A leg exoskeleton pushes the wearer's thigh forward through a padded cuff. This part is the cuff's rigid back, joined to the leg link beside the thigh.

Datum: middle of the screw pattern on the link's inner face; x forward, y towards the limb, z along the leg.
- Four M5 threads at x = ±8, z = ±25.
- Two 3 mm spacers, 28 × 11 mm, lie under the screw pairs. A 38 mm strap runs between them, behind the part and on round the limb.
- The pad lies against the part: 165 mm front to back, 160 mm across, corners 55 mm radius, 76 mm high, centred at x = 15.
- The limb enters from the front, and the strap closes the cuff.
- Load: the hip drive's 100 N m peak, 280 mm below the hip, gives 360 N rearward at the middle of the limb.
- Both legs should take the same piece: 200 a year, next to skin and sweat.

The load pulls rearward about 83 mm from the mounting leg's middle, so that leg bends with 360 × 0.083 = 30 N m. This sets the thickness. At a pair of screw holes 55 mm of the 66 mm width remains. In 6 mm sheet that gives 90 MPa; in 4 mm it would be about 200 MPa, above the 193 MPa at which 5052-H32 yields.

I laser cut a flat strip with its holes and roll one bend of 55 mm inside radius, to suit the pad. The strip starts 20 mm ahead of the screw pattern's middle, runs back along the link, and turns behind the thigh. It reaches about 110 mm from the link, past the middle of the limb, and leaves the front open.

At 66 mm high it stays 5 mm inside the pad's edges, so no metal edge meets the leg. Corners are rounded to 5 mm, and the part is tumbled and anodised. It is symmetrical about mid-height, so it turns over for the other leg.

The model, in build123d:

```python
"""Thigh cuff bracket."""

import math
from build123d import *

CUFFS = {"Thigh": (280, 165, 160, 15, 76, 55), "Shank": (160, 132, 124, 11, 72, 40)}  # place, length, width, forward offset, height, corner
CUFF_TS, CUFF_BRACKET_H, CUFF_GAP, CUFF_SCREWS = {"Thigh": 6, "Shank": 8}, 66, 3, [(x, z) for x in (-8, 8) for z in (-25, 25)]
CLEAR = {3: 3.4, 4: 4.5, 5: 5.5, 6: 6.6, 8: 9.0, 10: 11.0}
Y = Vector(0, 1, 0)
Z = Vector(0, 0, 1)
LOW = (Align.CENTER, Align.CENTER, Align.MIN)
CUT = Mode.SUBTRACT


def facing(origin, z_dir, x_dir=None):
    return Location(Plane(origin=origin, x_dir=x_dir, z_dir=z_dir))


def track(corners, closed=False):
    """Lines and tangent arcs through corners (x, y) or (x, y, radius)."""
    points, ends = [Vector(c[0], c[1]) for c in corners], []
    for k, corner in enumerate(corners):
        here, radius = points[k], corner[2] if len(corner) > 2 else 0
        if not radius:
            ends.append((here, None, here))
            continue
        back, on = (points[k - 1] - here).normalized(), (points[(k + 1) % len(points)] - here).normalized()
        half = math.radians(back.get_angle(on)) / 2
        crown = here + (back + on).normalized() * (radius / math.sin(half) - radius)
        ends.append((here + back * (radius / math.tan(half)), crown, here + on * (radius / math.tan(half))))
    edges = []
    for k, (start, crown, end) in enumerate(ends):
        if crown is not None:
            edges.append(Edge.make_three_point_arc(start, crown, end))
        if (closed or k + 1 < len(ends)) and (end - ends[(k + 1) % len(ends)][0]).length > 1e-6:
            edges.append(Edge.make_line(end, ends[(k + 1) % len(ends)][0]))
    return edges


def shifted(corners, left, closed=False):
    """The same corners moved to the left of their direction, with their radii grown or shrunk."""
    points, out = [Vector(c[0], c[1]) for c in corners], []
    for k, corner in enumerate(corners):
        before = (points[k] - points[k - 1]).normalized() if k or closed else None
        after = (points[(k + 1) % len(points)] - points[k]).normalized() if closed or k + 1 < len(points) else before
        before = after if before is None else before
        spot = points[k] + Z.cross(before + after) * (left / (1 + before.dot(after)))
        radius = corner[2] - math.copysign(1, before.cross(after).Z) * left if len(corner) > 2 and corner[2] else 0
        out.append((spot.X, spot.Y, max(radius, 0)))
    return out


def outline(corners, plane=Plane.XY):
    face = Face(Wire(track(corners, True)))
    return plane * (face if face.normal_at().Z > 0 else -face)


def band(corners, thickness, plane=Plane.XY):
    """The section of a bent sheet or strap whose outer face runs along corners, with its thickness to the left."""
    return outline([*corners, *shifted(corners, thickness)[::-1]], plane)


def pegs(points, way, d, length, mode=Mode.ADD):
    with Locations(*[facing(p, way) for p in points]):
        Cylinder(d / 2, length, align=LOW, mode=mode)


def drill(points, way, d, depth):
    pegs(points, way, d, depth, CUT)


def strap(corners, thickness, width, end_radius=0):
    """A strap bent about z, centred on z = 0."""
    with BuildPart() as piece:
        extrude(band(corners, thickness), width / 2, both=True)
        if end_radius:
            fillet([e for e in piece.edges().filter_by(GeomType.LINE) if abs(e.length - thickness) < 1e-4], end_radius)
    return piece.part


def cuff_sides(link, grow=0):
    """The outside of a cuff's pad, with x forward and y inward from the link plate: rear, front, near, far, corner."""
    _, length, width, offset, _, corner = CUFFS[link]
    near = CUFF_GAP + CUFF_TS[link]
    return offset - length / 2 - grow, offset + length / 2 + grow, near - grow, near + width + grow, corner + grow


link = "Thigh"

rear, front, near, far, corner = cuff_sides(link, CUFF_TS[link])
reach = near + 0.62 * (far - near)
path = [(rear, reach), (rear, near, corner), (20, near)] if link == "Thigh" else [(-18, near), (front, near, corner), (front, reach)]
with BuildPart() as bracket:
    add(strap(path, CUFF_TS[link], CUFF_BRACKET_H, 5))
    drill([(x, near, z) for x, z in CUFF_SCREWS], Y, CLEAR[5], CUFF_TS[link])

result = bracket.part
```
